Under the load port's dock plate runs a carriage that moves the pod 70 mm to the tool. Positions are (x, y) from the wafer axis, y toward the tool; heights are below the pod's seat plane.

It rides on four rail blocks, 32 wide and 42 long, at (±130, -85) and (±130, 55), tops at 42. Their M3 threads lie ±12.5 across and ±10 along. Four 14 mm spacers, each round an M5 screw, at (±95, -62) and (±60, 58) carry the dock plate 19 mm above the carriage; 6 mm dowels at (-100, -78) and (100, 62) place it. The fixed table top's underside is at 27, the inner edges of its posts at x ±154.

Hung below: a swing clamp at (0, 58), 12 mm spigot, three M3 on 14 mm radius; the drive lug, M4 at (±30, -57). An M6x0.75 sensor stands at (0, -26). Sensing pins with 3.9 mm tails pass at (±91, 32) and (-19, -96). Their slot sensors hang on M3 at (±81.5, 20), (±100.5, 20), (-7, -86.5) and (-7, -105.5), a circuit board on M3 at (50, -12), (106, -12), (50, -36) and (106, -36), and five cable tie mounts on M3 at (74, 68), (15, 12), (-50, -12), (30, -29) and (35, -90). An earth lead takes M4 at (50, 2).

Someone tugging a clamped pod pulls 175 N upward at the clamp. 300 yearly.

Everything bolts to one flat level, so the carriage is a plain plate. It is milled from 6061-T6 aluminium, because the dowel holes and spacer seats have to be accurate, and 300 a year justify no tool.

The outline of 292 x 189 mm just covers the four rail blocks and stays 8 mm inside the table's posts. At 8 mm thick, its top lies 7 mm below the table top, which leaves 4 mm over the heads of the block screws.

The tug at the clamp bends it between the rails: 175 x 260 / 4 = 11.4 N m. If only the rear 80 mm carried this, 61.5 mm would remain beside the clamp's holes, and the stress would be about 17 MPa. The alloy yields at about 275.

The dowels press into 5.98 mm holes 244 mm apart, so a small error in either hardly turns the dock plate. Each spacer stands in a seat 2 mm deep, which keeps it in place while the plate is lowered on.

CAD program (build123d, mm):

```python
"""Dock carriage; z = 0 is its top face, 34 mm below the pod's seat plane."""

import math
from collections import namedtuple
from build123d import *

UP = (0, 0, 1)
DOWN = (0, 0, -1)
BACK = (0, 1, 0)
RIGHT = (1, 0, 0)


def both(size, about=0):
    return (about - size, about + size)


def grid(us, vs):
    return [(u, v) for u in us for v in vs]


CLEAR = {2: 2.4, 3: 3.4, 4: 4.5, 5: 5.5, 6: 6.6, 8: 9}
HEAD = {2: 3.8, 3: 5.5, 4: 7, 5: 8.5, 6: 10, 8: 13}
PRESS = 0.02
Guide = namedtuple("Guide", "rail_w rail_h pitch screw seat block_w block_l height holes")
SMALL_GUIDE = Guide(15, 10, 40, 3, 5.5, 32, 42, 16, grid(both(10), both(12.5)))
PIN_SENSOR_HOLES = grid(both(9.5), [-12])
BONDS = {"table": (-60, -120), "dock": (50, 2), "housing": (112, 535), "arm": (8, 140)}  # leads that drain the pod's charge past the greased guides
SENSOR_BOARD_HOLES = grid(both(28), both(12))
RIB_X = both(130)
SENSING_PINS = [(-91, 32), (91, 32), (-19, -96)]  # the third stands behind the dock plate's front locating pin, which is at (0, -120)
SENSING_TURN = (0, 0, 90)
SENSING_GUIDE = 4.2
PRESENCE_AT = (0, -26)
PRESENCE_D = 6
CLAMP_AT = (0, 58)
SPACERS = grid(both(95), [-62]) + grid(both(60), [58])
SPACER_SEAT_D = 14.2
SPACER_SEAT = 2
DOCK_DOWELS = [(-100, -78), (100, 62)]
DOCK_DOWEL_D = 6
CARRIAGE_W, CARRIAGE_Y, CARRIAGE_T = 292, (-109, 80), 8
DOCK_BLOCKS = grid(RIB_X, [-85, 55])
LUG_Y = -57
LUG_HOLES = grid(both(30), [0])
DOCK_BOARD_AT = (78, -24)
ACTUATOR_PILOT = 12
ACTUATOR_HOLES = [(14 * math.sin(math.radians(a)), 14 * math.cos(math.radians(a))) for a in (0, 120, 240)]
BELOW = (Align.CENTER, Align.CENTER, Align.MAX)
CUT = Mode.SUBTRACT


def lying(origin, along, up):
    return Plane(origin, x_dir=along, z_dir=up).location


def spots(out, level, points):
    """Places on a face that looks along out; points give the two other coordinates, in the order x, y, z."""
    axis = [abs(c) for c in out].index(1)
    return [lying((*p[:axis], level, *p[axis:]), BACK if axis == 0 else RIGHT, out) for p in points]


def on(frames, places):
    """The places, repeated in one frame or in each of several."""
    return [frame * place for frame in (frames if isinstance(frames, list) else [frames]) for place in places]


def mirrored(half):
    """A list of corners from its right half."""
    return [(-p[0], *p[1:]) for p in reversed(half)] + half


def rounded(corners):
    """A face through corners (u, v) or (u, v, radius)."""
    with BuildSketch() as sketch:
        Polygon(*[c[:2] for c in corners], align=None)
        for u, v, radius in (c for c in corners if len(c) == 3):
            fillet(sketch.vertices().sort_by_distance((u, v, 0))[0], radius)
    return sketch.sketch


def drilled(places, d, depth):
    with Locations(*places):
        Cylinder(d / 2, depth, align=BELOW, mode=CUT)


def counterbored(places, d, depth):
    drilled(places, CLEAR[d], depth)
    drilled(places, HEAD[d] + 1, d + 0.5)


def mounts(out, level, along, points):
    """Places of cable tie mounts; the bundle runs along their x."""
    return [lying(place.position, along, out) for place in spots(out, level, points)]


DOCK_BLOCK_SEATS = [lying((x, y, -CARRIAGE_T - SMALL_GUIDE.height), BACK, UP) for x, y in DOCK_BLOCKS]
DOCK_BLOCK_SCREWS = on(DOCK_BLOCK_SEATS, spots(UP, SMALL_GUIDE.height + CARRIAGE_T, SMALL_GUIDE.holes))
PIN_SENSOR_SEATS = [Pos(x, y, -CARRIAGE_T) * Rot(0, 0, turn) * Rot(0, 180, 0) for (x, y), turn in zip(SENSING_PINS, SENSING_TURN)]
CARRIAGE_MOUNTS = mounts(DOWN, -CARRIAGE_T, BACK, [(74, 68)]) + mounts(DOWN, -CARRIAGE_T, RIGHT, [(15, 12), (-50, -12), (30, -29), (35, -90)])
DOCK_BOARD_SEAT = lying((*DOCK_BOARD_AT, -CARRIAGE_T), RIGHT, DOWN)
DOCK_BOND = mounts(DOWN, -CARRIAGE_T, BACK, [BONDS["dock"]])

with BuildPart() as part:
    with BuildSketch():
        add(rounded(mirrored([(CARRIAGE_W / 2, y, 4) for y in CARRIAGE_Y])))
    extrude(amount=-CARRIAGE_T)
    drilled(DOCK_BLOCK_SCREWS, CLEAR[3], CARRIAGE_T)
    counterbored(on(Pos(*CLAMP_AT), spots(UP, 0, ACTUATOR_HOLES)), 3, CARRIAGE_T)
    counterbored(on(Pos(0, LUG_Y), spots(UP, 0, LUG_HOLES)), 4, CARRIAGE_T)
    drilled(spots(UP, 0, SPACERS), CLEAR[5], CARRIAGE_T)
    drilled(spots(UP, 0, SPACERS), SPACER_SEAT_D, SPACER_SEAT)
    drilled(spots(UP, 0, DOCK_DOWELS), DOCK_DOWEL_D - PRESS, CARRIAGE_T)
    drilled(spots(UP, 0, SENSING_PINS), SENSING_GUIDE, CARRIAGE_T)
    drilled(DOCK_BOND, 4, CARRIAGE_T)
    drilled(on(PIN_SENSOR_SEATS, spots(UP, 0, PIN_SENSOR_HOLES)) + on(DOCK_BOARD_SEAT, spots(UP, 0, SENSOR_BOARD_HOLES)) + CARRIAGE_MOUNTS, 3, CARRIAGE_T)
    drilled(spots(UP, 0, [CLAMP_AT]), ACTUATOR_PILOT, CARRIAGE_T)
    drilled(spots(UP, 0, [PRESENCE_AT]), PRESENCE_D, CARRIAGE_T)

result = part.part
```
